This disc turns with the shaft of a servo motor and is gripped when its holding brake falls in. We need 4,000 a year. It carries a bought friction ring on each face, 90 mm outside, 74 inside and 1.5 thick, which is bonded on.

It slides on a hub with an involute spline: module 2, 24 teeth, 20 degrees, 52 mm over the tips. It has to float 0.1 to 0.2 mm along the hub each time the brake lifts. Three fixed posts, 8 mm across, stand round it on a 99 mm circle.

The grip is 594 N and the brake torque up to 19 N m. With the brake lifted the disc runs at up to 3,000 rpm. It gets hot, to about 130 °C, and there is lining dust.

A flat disc in C45, 2 mm thick, is enough. At the 24 mm pitch radius 19 N m is about 800 N. If only six of the 24 teeth carry it, the flanks see 800 / (6 x 2 x 3.4) = 20 MPa.

The blank is laser-cut with a pilot hole and the spline is broached, which gives all flanks in one pass. The tooth spaces are 0.12 wider than the hub's teeth, so the disc can float.

The posts leave a circle of 91 mm. I make the disc 90.2, which backs the friction rings fully and clears each post by 0.4. Before the disc is on its hub, the posts also keep it roughly on centre. The steel is phosphated to give the glue a hold.

CAD program (FreeCAD, mm):

```python
"""Brake disc."""

from math import acos, cos, degrees, pi, radians, sin, tan
import FreeCAD as App
import Part
from FreeCAD import Vector

BRAKE_PCD = 99
DISC_T = 2
SPACER_D = 8
DISC_OD = BRAKE_PCD - SPACER_D - 0.8  # off the hub, the spacers keep the disc within 0.8 of the axis
MODULE = 2
SPLINES = 24
SPLINE_PLAY = 0.12
PITCH_R = MODULE * SPLINES / 2


def polar(r, angle):
    return Vector(r * cos(radians(angle)), r * sin(radians(angle)), 0)


def spline_outline(root_r, tip_r, thicker):
    """Involute teeth of the brake spline, 20 degrees, with a tooth on +X."""
    base_r = PITCH_R * cos(radians(20))

    def half_angle(r):
        roll = acos(base_r / max(r, base_r))
        return degrees((pi * MODULE / 2 + thicker) / (2 * PITCH_R) + tan(radians(20)) - radians(20) - tan(roll) + roll)

    step, foot_r = 360 / SPLINES, max(root_r, base_r)
    outline = []
    for k in range(SPLINES):
        def flank(r, way, tooth=k):
            return polar(r, tooth * step + way * half_angle(r))
        if root_r < base_r:
            outline.append(Part.LineSegment(flank(root_r, -1), flank(base_r, -1)))
        outline.append(Part.Arc(flank(foot_r, -1), flank(PITCH_R, -1), flank(tip_r, -1)))
        outline.append(Part.Arc(flank(tip_r, -1), polar(tip_r, k * step), flank(tip_r, 1)))
        outline.append(Part.Arc(flank(tip_r, 1), flank(PITCH_R, 1), flank(foot_r, 1)))
        if root_r < base_r:
            outline.append(Part.LineSegment(flank(base_r, 1), flank(root_r, 1)))
        outline.append(Part.Arc(flank(root_r, 1), polar(root_r, (k + 0.5) * step), flank(root_r, -1, k + 1)))
    return Part.Face(Part.Wire([curve.toShape() for curve in outline]))


DISC_TIP_R = PITCH_R - 0.7 * MODULE


def disc_bore():
    return spline_outline(DISC_TIP_R, PITCH_R + 1.15 * MODULE, SPLINE_PLAY)


disc = Part.makeCylinder(DISC_OD / 2, DISC_T)
disc = disc.cut(disc_bore().extrude(Vector(0, 0, DISC_T)))

result = disc
Part.show(result)
```
